This part ends a spraying drone's arm, carries its motor (116 N up, 3.7 N m) and houses the speed controller, shut against spray; 800 a year. From the crossing of motor and arm axes, x outboard and z up, an 80 mm motor sits at z = 5 on four M4 screws on a 30 mm circle, at 45 degrees to x, with its leads at x = 25. A 35 mm tube ends at x = −48, with a 3 mm dowel from below at x = −68, under a clamp half with M3 screws at x = −82.5 and −71.5, y = ±23.7. A cover closes the underside at z = −29 with M3 screws at a radius of 36.5 mm, ±50 and ±108 degrees from x, and bears a controller of 38 by 42 by 11 mm with looped leads above it; a lamp, 36 by 38 mm, seats at x = −36.5, z = −21, with M3 screws at y = ±23. A plug of 10.2 by 21 mm, its corners rounded to 1.5 mm and the two at one end cut off by 3 mm, must pass from tube to housing.

One block that is seat, housing and clamp half saves joints that could leak or work loose, so I mill it from 6061-T6 plate, from below, from above and from the tube's end.

The body is 82 mm across. Its pocket opens downward and is 30.5 mm deep, for the controller and its loops of lead. The side walls are 2.5 mm, and the deck under the motor is 3.5 mm, which the motor's own base stiffens. Inner corners have 5.5 mm radii, so a stout cutter can reach the full depth.

Inboard, a half bore 40 mm long carries the tube, with 3 mm of metal round it. It stops 0.4 mm short of the tube's axis, so the cap squeezes the tube. The dowel hole is reamed to 2.98 mm for a press fit and clocks the motor upright.

A slot of 25 by 13 mm passes the plug. A second pocket above the lamp's flat seat links to the first, so the lamp's leads stay inside.

Silicone shuts two gaps against spray. The motor's three 4 mm leads fill only 38 of the 95 mm² of their 11 mm hole, so water that gets in under the motor's bell could run down it. Once the leads are through, the hole is filled round them from below with neutral-cure silicone. The cover has no gasket, so it is bedded on a thin bead of the same, laid along the rim of the walls and round the inner side of each screw, and has to be cut free to reach the controller.

The part in CadQuery (millimetres):

```python
"""Motor mount."""

import math
import cadquery as cq

PITCH = {3: 0.5, 4: 0.7}
CLEAR = {3: 3.4, 4: 4.5}
TUBE_D = 35
DOWEL_SEAT = 2.98
CLAMP_GAP = 0.4  # each half stops this short of the tube's axis, so that the screws squeeze the tube
POD_D, POD_WALL, POD_TOP, POD_BOTTOM, POD_DECK = 82, 2.5, 5, -29, 3.5
NECK_FROM, NECK_TO, TUBE_END, NECK_D, NECK_W, NECK_FLANGE, NECK_BLEND = -88, -46, -48, 41, 55, 6.5, 6.5
EAR_SCREWS_X = (-82.5, -71.5)
EAR_SCREW_Y = 23.7
STEP_X, STEP_Z, LIGHT_SEAT_X = -18, -21, -56
POD_DOWEL_X = -68
POCKET_R, LIGHT_POCKET_X, LIGHT_POCKET_W, LIGHT_POCKET_TOP = 5.5, (-42, -22.5), 28, -2
PASSAGE_D, PASSAGE_X, PASSAGE_Z = 40, -9, (-17, -3)  # links the two pockets above the light's seat
LEAD_WAY, LEAD_WAY_Z, LEAD_WAY_L = (25, 13), -8.7, 9  # passes an XT90 plug
PHASE_WAY_D = 11  # filled with silicone round the motor's leads
PHASE_WAY_X = 25
COVER_SCREW_R = 36.5
COVER_SCREW_ANGLES = (-108, -50, 50, 108)
COVER_BOSS_D = 9
LENS_X = -36.5
LENS_SCREW_Y = 23
MOTOR_PCD = 30


def polar(r, angle):
    return r * math.cos(math.radians(angle)), r * math.sin(math.radians(angle))


def rods(d, points, z, length):
    """Upright cylinders that stand at the height z."""
    return cq.Workplane("XY", origin=(0, 0, z)).pushPoints(points).circle(d / 2).extrude(length)


def tapped(size, points, z, depth):
    """Blind tapped holes, drilled three pitches deeper."""
    return rods(size, points, z, depth).union(rods(size - PITCH[size], points, z, depth + 3 * PITCH[size]))


def block(size, at=(0, 0, 0)):
    """A box that stands on the point at."""
    w, d, h = size
    return cq.Workplane("XY", origin=at).rect(w, d).extrude(h)


COVER_SCREWS = [polar(COVER_SCREW_R, a) for a in COVER_SCREW_ANGLES]
MOTOR_SCREWS = [polar(MOTOR_PCD / 2, 45 + 90 * k) for k in range(4)]
EAR_SCREWS = [(x, y) for x in EAR_SCREWS_X for y in (-EAR_SCREW_Y, EAR_SCREW_Y)]
LENS_SCREWS = [(LENS_X, s * LENS_SCREW_Y) for s in (-1, 1)]


def pod():
    corner = (NECK_TO, NECK_W / 2)
    angle = math.atan2(corner[1], corner[0]) - math.acos(POD_D / 2 / math.hypot(*corner))
    x, y = polar(POD_D / 2, math.degrees(angle))
    return (
        cq.Workplane("XY", origin=(0, 0, POD_BOTTOM))
        .moveTo(x, y)
        .lineTo(*corner)
        .lineTo(NECK_TO, -NECK_W / 2)
        .lineTo(x, -y)
        .threePointArc((POD_D / 2, 0), (x, y))
        .close()
        .extrude(-POD_BOTTOM - CLAMP_GAP)
    )


def neck():
    length = NECK_TO - NECK_FROM
    plane = cq.Workplane("YZ", origin=(NECK_FROM, 0, 0))
    blends = cq.selectors.BoxSelector(
        (NECK_FROM, -NECK_D / 2, -NECK_FLANGE - 0.5), (NECK_TO, NECK_D / 2, -NECK_FLANGE + 0.5)
    )
    return (
        plane.circle(NECK_D / 2)
        .extrude(length)
        .union(plane.rect(NECK_W, 2 * NECK_FLANGE).extrude(length))
        .edges("|X")
        .edges(blends)
        .fillet(NECK_BLEND)
        .cut(block((length + 2, NECK_W + 2, NECK_D), ((NECK_FROM + NECK_TO) / 2, 0, -CLAMP_GAP)))
    )


def controller_pocket():
    r = POD_D / 2 - POD_WALL
    inner = COVER_SCREW_R - COVER_BOSS_D / 2
    a, b = COVER_SCREW_ANGLES[2:]
    # half the angle that a screw's boss takes from the round wall
    half = math.degrees(
        math.acos((COVER_SCREW_R**2 + r**2 - (COVER_BOSS_D / 2) ** 2) / (2 * COVER_SCREW_R * r))
    )
    # where the last boss meets the straight wall
    boss_x, boss_y = COVER_SCREWS[3]
    x = STEP_X + POD_WALL
    y = boss_y - math.sqrt((COVER_BOSS_D / 2) ** 2 - (x - boss_x) ** 2)
    return (
        cq.Workplane("XY", origin=(0, 0, POD_BOTTOM))
        .moveTo(x, -y)
        .threePointArc(polar(inner, -b), polar(r, -b + half))
        .threePointArc(polar(r, -(a + b) / 2), polar(r, -a - half))
        .threePointArc(polar(inner, -a), polar(r, -a + half))
        .threePointArc((r, 0), polar(r, a - half))
        .threePointArc(polar(inner, a), polar(r, a + half))
        .threePointArc(polar(r, (a + b) / 2), polar(r, b - half))
        .threePointArc(polar(inner, b), (x, y))
        .close()
        .extrude(POD_TOP - POD_DECK - POD_BOTTOM)
        .edges("|Z")
        .fillet(POCKET_R)
    )


def light_pocket():
    x0, x1 = LIGHT_POCKET_X
    size = (x1 - x0, LIGHT_POCKET_W, LIGHT_POCKET_TOP - STEP_Z)
    return block(size, ((x0 + x1) / 2, 0, STEP_Z)).edges("|Z").fillet(POCKET_R)


def lead_way():
    return cq.Workplane("YZ", origin=(TUBE_END, 0, LEAD_WAY_Z)).slot2D(*LEAD_WAY).extrude(LEAD_WAY_L)


mount = (
    pod()
    .union(rods(POD_D, [(0, 0)], -CLAMP_GAP, POD_TOP + CLAMP_GAP))
    .cut(block((POD_D, POD_D, STEP_Z - POD_BOTTOM), (STEP_X - POD_D / 2, 0, POD_BOTTOM)))
    .union(neck())
    .union(
        block(
            (NECK_TO - LIGHT_SEAT_X, NECK_W, -STEP_Z - CLAMP_GAP),
            ((NECK_TO + LIGHT_SEAT_X) / 2, 0, STEP_Z),
        )
    )
    .cut(cq.Workplane("YZ", origin=(NECK_FROM, 0, 0)).circle(TUBE_D / 2).extrude(TUBE_END - NECK_FROM))
    .cut(controller_pocket())
    .cut(light_pocket())
    .cut(rods(PASSAGE_D, [(PASSAGE_X, 0)], PASSAGE_Z[0], PASSAGE_Z[1] - PASSAGE_Z[0]))
    .cut(lead_way())
    .cut(rods(DOWEL_SEAT, [(POD_DOWEL_X, 0)], -NECK_D, NECK_D))
    .cut(rods(PHASE_WAY_D, [(PHASE_WAY_X, 0)], 0, POD_TOP))
    .cut(rods(CLEAR[4], MOTOR_SCREWS, 0, POD_TOP))
    .cut(rods(3, EAR_SCREWS, -10, 10))
    .cut(tapped(3, COVER_SCREWS, POD_BOTTOM, 7))
    .cut(tapped(3, LENS_SCREWS, STEP_Z, 7))
)

result = mount
```
